- Cross-piece between the two side plates of a forging manipulator's tong carrier. It keeps them apart and stops an oil swivel from turning with its shaft.
- Datum: spindle axis; lengths to the rear from the side bolts' plane.
- Side plates: inner faces 460 mm apart, each with two M20 × 65 bolts at ±46 mm height, through 35 mm of plate and pad.
- In front: a cylinder cover that turns at 20 r/min. It is 300 mm across at −26 mm and narrows to 140 mm at −3 mm.
- Through the middle: its 80 mm stem, which carries the swivel behind the block.
- Swivel's torque arm: one M12 × 40 screw, 90 mm to the side of the axis, through a 22 mm eye. Drag assumed at 100 N m.
- 20 needed each year.

The turning cover bulges back into the space where a straight bar would go. I hollow the front of the block to follow it: 38 mm thick in the middle, 66 mm at the ends. The nearest gap to the cover is 6 mm. The thick ends give the M20 side threads 15 mm of steel or more all round, and the 152 mm height spaces the two bolts on each side well apart.

A 90 mm hole passes the stem with 5 mm all round, so that bearing play or a blow doesn't bring them together. The torque arm's screw sees only 100 N m / 0.09 m = 1.1 kN, light work for M12 in a 22 mm thread.

The profile is flame-cut from thick S355 plate in one pass. Then the ends are faced, the hole milled and the threads tapped.

The model, in CadQuery:

```python
"""Swivel block: x across, y to the rear from the side bolts' plane, z up from the underside; the spindle axis lies at z = 76.2."""

import cadquery as cq

T51 = 50.8
T152 = 152.4
SIDES = (-1, 1)  # either way from the middle
PITCH = {6: 1, 8: 1.25, 10: 1.5, 12: 1.75, 13.2: 1.337, 16: 2, 20: 2.5, 21: 1.814, 24: 3}
CARRIER_Y = 230
SIDE_BOLT_Z = 46
SWIVEL_WEB = (3, 41)
SWIVEL_STEM = (80, 90)
SWIVEL_ARM = 90


def on(origin, z=(0, 0, 1), x=(1, 0, 0)):
    return cq.Plane(origin=origin, xDir=x, normal=z).location


def mirrored(*right):
    """An outline that is the same left and right, from the points of its right half, bottom first."""
    return cq.Workplane("XY").polyline([*right, *[(-x, y) for x, y in right[::-1]]]).close()


def tapped(d, depth, drilled=None):
    """A blind tapped hole down from z = 0, with the rest of its tap drill."""
    core = round(d - PITCH[d], 1) if d - PITCH[d] <= 13 else round(2 * (d - PITCH[d])) / 2
    drilled = drilled or depth + 2.5 * PITCH[d]
    return (
        cq.Workplane("XZ")
        .polyline([(0, 0), (0, -drilled - 0.3 * core), (core / 2, -drilled), (core / 2, -depth), (d / 2, -depth), (d / 2, 0)])
        .close()
        .revolve(360, (0, 0, 0), (0, 1, 0))
        .val()
    )


SWIVEL_HOLE = SWIVEL_STEM[0] + 10


def make_swivel_block():
    front, back = SWIVEL_WEB
    # x across, y to the rear; it is hollowed for the clamp cylinder's cover
    block = mirrored((100, front), (175, -T51 / 2), (CARRIER_Y, -T51 / 2), (CARRIER_Y, back)).extrude(T152)
    for s in SIDES:
        for z in SIDES:
            place = on((s * CARRIER_Y, 0, T152 / 2 + z * SIDE_BOLT_Z), (s, 0, 0), (0, 1, 0))
            block = block.cut(cq.Workplane(obj=tapped(20, 34).moved(place)))
    stem_hole = cq.Workplane("XZ", origin=(0, back, T152 / 2)).circle(SWIVEL_HOLE / 2).extrude(back - front)
    arm_hole = tapped(12, 22).moved(on((-SWIVEL_ARM, back, T152 / 2), (0, 1, 0)))
    return block.cut(stem_hole).cut(cq.Workplane(obj=arm_hole))


result = make_swivel_block()
```
